Half a million of these a year will hold up a toy monorail. Each one stands on a table and joins two rail ends, whose undersides are 22.5 mm above it and 4.6 mm wide. From the joint, each rail has a slot 1.72 mm wide and 4.1 mm long, then a six-sided hole 2.05 mm across flats centred at 6.4 mm; both are 4.2 mm deep. Children press the track together by hand. A robot weighing 2.6 N runs along the top. On the curves, which turn 45° at 160 mm radius between posts, it passes 12.2 mm outside the straight line joining two neighbouring posts, and the track shouldn't tip. Its wheel comes down to 24.5 mm above the table beside the rail, so outside the rails nothing may rise above 22.5 mm.

Tipping on the curves sets the foot. It is a blunt lens, 29 mm across the rail and 17 mm along it, with tips of 5 mm radius. Seen from the middle of a curve the foot is turned by 22.5°, so it reaches 9.5 x cos 22.5° + 5 = 13.8 mm, which is past the load at 12.2.

Above it stand an 8 mm column and a blade, about 3.5 mm wide and 15 mm long at its top, that supports both rail ends. One tongue, 1.8 mm thick and 7.8 mm long, crosses the joint and keeps the rails in line. A 2.1 mm peg on each side, with a lead-in at its tip, holds them together.

At this volume it is moulded in ABS, in a plain two-part mould parted at the foot. Foot and column are hollow from below, with walls near 1.5 mm, to save plastic and cooling time.

The model, in CadQuery:

```python
"""Rail post. A wide foot, a hollow column and a blade; a tongue across the joint and a peg for each rail."""

import cadquery as cq

WALL, THIN = 1.5, 1.2
DRAFT, LEAST_DRAFT = 0.7, 0.55
RAIL_TOP = 30
RAIL_W = 4
RAIL_H = 7.5
RAIL_PEG_D, RAIL_PEG_Y, RAIL_PEG_L = 2.1, 6.4, 4
TONGUE_W, TONGUE_Y = 1.8, 3.9
POST_FOOT = (14.5, 8.5, 5)  # half across, half along, tip radius: it reaches past the middle of a curve, 12.2 outside its posts


def level(z):
    return cq.Workplane("XY", origin=(0, 0, z))


def post_foot(inset, z):
    """The outline of a post's foot: a blunt lens across the rail."""
    across, along, tip = (size - inset for size in POST_FOOT)
    r = ((across - tip) ** 2 + along ** 2 - tip ** 2) / (2 * (along - tip))
    # where the long arcs run into the tips
    x = (across - tip) * r / (r - tip)
    y = tip * (r - along) / (r - tip)
    return (
        level(z)
        .moveTo(-x, -y)
        .threePointArc((0, -along), (x, -y))
        .threePointArc((across, 0), (x, y))
        .threePointArc((0, along), (-x, y))
        .threePointArc((-across, 0), (-x, -y))
        .close()
    )


def pegs(d, z, length):
    """Pegs for a press fit: no draft, and a lead-in at the free end."""
    lead = 0.3
    spots = [(0, RAIL_PEG_Y), (0, -RAIL_PEG_Y)]
    shanks = level(z).pushPoints(spots).circle(d / 2).extrude(length - lead)
    tips = level(z + length - lead).pushPoints(spots).circle(d / 2).extrude(lead, taper=30)
    return shanks.union(tips)


top, foot, shoulder = RAIL_TOP - RAIL_H, 4.5, 17

blade = (
    cq.Sketch()
    .rect(RAIL_W - 0.2, 2 * (RAIL_PEG_Y + 1.3))
    .vertices()
    .fillet(1.2)
)
tongue = (
    level(top)
    .rect(TONGUE_W, 2 * TONGUE_Y)
    .extrude(RAIL_PEG_L, taper=LEAST_DRAFT)
    .faces(">Z")
    .edges()
    .chamfer(0.2)
)

result = (
    post_foot(0, 0).extrude(THIN, taper=DRAFT)
    .union(post_foot(0.7, THIN).extrude(foot - THIN, taper=2))
    .union(level(foot).circle(8 / 2).extrude(shoulder - foot, taper=DRAFT))
    .union(level(foot).placeSketch(blade).extrude(top - foot, taper=LEAST_DRAFT))
    .union(tongue)
    .union(pegs(RAIL_PEG_D, top, RAIL_PEG_L))
    .cut(post_foot(2.1, 0).extrude(foot - WALL, taper=2))
    .cut(level(foot - WALL).circle(5.2 / 2).extrude(shoulder - foot, taper=DRAFT))
)
```
